- Six of these per robot, 1,800 a year, stand in pairs on a 9.53 mm steel floor plate and hold the pivot pins of its suspension.
- Pin: 20 mm, its axis 27.5 mm above the floor plate. The pin must neither turn nor creep out. It has a 5.2 mm cross hole, in line with the middle of one lug's thickness.
- A bush flange of 28 mm diameter runs against the inner face of each lug.
- Two of the six stand against the end of a steel cross beam, 50 mm high and 9.53 mm thick, whose middle is 30 mm behind the pin.
- Load: the robot's weight presses the lug down onto the pin, up to 4.2 kN on the worst lug, with the load off centre.
- The holes of a pair must be in line after the frame is finished. Dry warehouse, some dust.

One shape serves all six places, so I draw the lug for the most demanding one, beside the cross beam. It is laser-cut from 9.53 mm S235 and welded to the floor. It is 50 mm high, level with the beam, and its tail runs 40 mm behind the pin, past the beam's rear face, so the beam's end can be welded to it.

The pin bears at 4,200 / (20 × 9.53) = 22 MPa. Above it are 12.5 mm of steel, with an M5 thread down through the middle for the screw that enters the pin's cross hole. Taken as a short beam over the bore, with 4.5 mm of width left, that strap sees 4,200 × 20 / 8 / (4.5 × 12.5² / 6) = 90 MPa, against a yield of 235.

Welding would pull a finished bore out of line, so each pair is drilled and reamed together afterwards. The front top corner is rounded at 16 mm.

The model, in CadQuery:

```python
"""Pivot lug, drawn lying flat: y is up and x runs toward the tail. The origin is on the pivot."""

import cadquery as cq

GROUND_GAP = 25
PLATE_T = 9.53
FLOOR_Z = GROUND_GAP + PLATE_T
BEAM_H = 50
PIVOT_Z = 62
PIN_D = 20
LUG_R = 22
LUG_TAIL = 40
LUG_TOP = FLOOR_Z + BEAM_H - PIVOT_Z
LUG_THREAD = 5  # M5, from the top edge into the bore

result = (
    cq.Workplane("XY")
    .center((LUG_TAIL - LUG_R) / 2, LUG_TOP - BEAM_H / 2)
    .rect(LUG_R + LUG_TAIL, BEAM_H)
    .extrude(PLATE_T)
    .edges("|Z")
    .edges("<X and >Y")
    .fillet(16)
    .faces(">Y")
    .workplane(origin=(0, LUG_TOP, PLATE_T / 2))
    .hole(LUG_THREAD, LUG_TOP - PIN_D / 2 + 1)
    .faces(">Z")
    .workplane(origin=(0, 0, PLATE_T))
    .hole(PIN_D)
)
```
